Wanted: a fixed stop for both ends of a disconnector post's 90° turn, held in a 4 mm steel deck that is open below, with its centre 50.5 mm from the post's upright axis. Two lugs that turn with the post, 4 to 10 mm above the deck, meet it with flat faces 5 mm to either side of the line from the axis through its centre; a lever passes over it 10 mm above the deck, and bolt heads sweep past at a radius of 44.2 mm. The hand drive can hold 75 N m against it, which is 75 / 0.0505 = 1,485 N sideways, outdoors at -60 to +40 °C for 25 years and 10,000 operations, and 4,500 are needed a year.

Lug faces 5 mm from the centre line call for a round pin of 10 mm. At that size it clears the bolt heads by just over 1 mm.

It stands 7.5 mm above the deck. Below its 0.5 mm chamfer it meets 3 mm of each lug's height, and the lever still passes 2.5 mm above it.

The pin is turned from S235 bright bar with a head 14 mm across and 4 mm thick. The head seats under the deck, sets the height and takes the weld, so no bead stands where the lugs swing.

The force acts about 5.5 mm above the deck. If the head alone held the pin, the lever would be 9.5 mm and the stress 1,485 x 9.5 / 98 = 144 MPa, against a yield of 235. An 8 mm pin would reach about 280 MPa and bend.

It is zinc plated and painted with the frame.

CAD program (CadQuery, mm):

```python
"""Stop pin, upright: its top lies on z = 0, and the deck's upper face at z = -7.5."""

import cadquery as cq

EDGE_BREAK = 0.5
FRAME_T = 4
STOP_PIN_D = 10
STOP_PIN_H = 7.5
STOP_HEAD_D, STOP_HEAD_H = 14, 4  # the stop pin's head seats under the deck
STOP_PIN_L = STOP_PIN_H + FRAME_T

result = (
    cq.Workplane("XY")
    .circle(STOP_PIN_D / 2)
    .extrude(-STOP_PIN_L)
    .faces("<Z")
    .workplane()
    .circle(STOP_HEAD_D / 2)
    .extrude(STOP_HEAD_H)
    .faces("<Z or >Z")
    .edges()
    .chamfer(EDGE_BREAK)
)
```
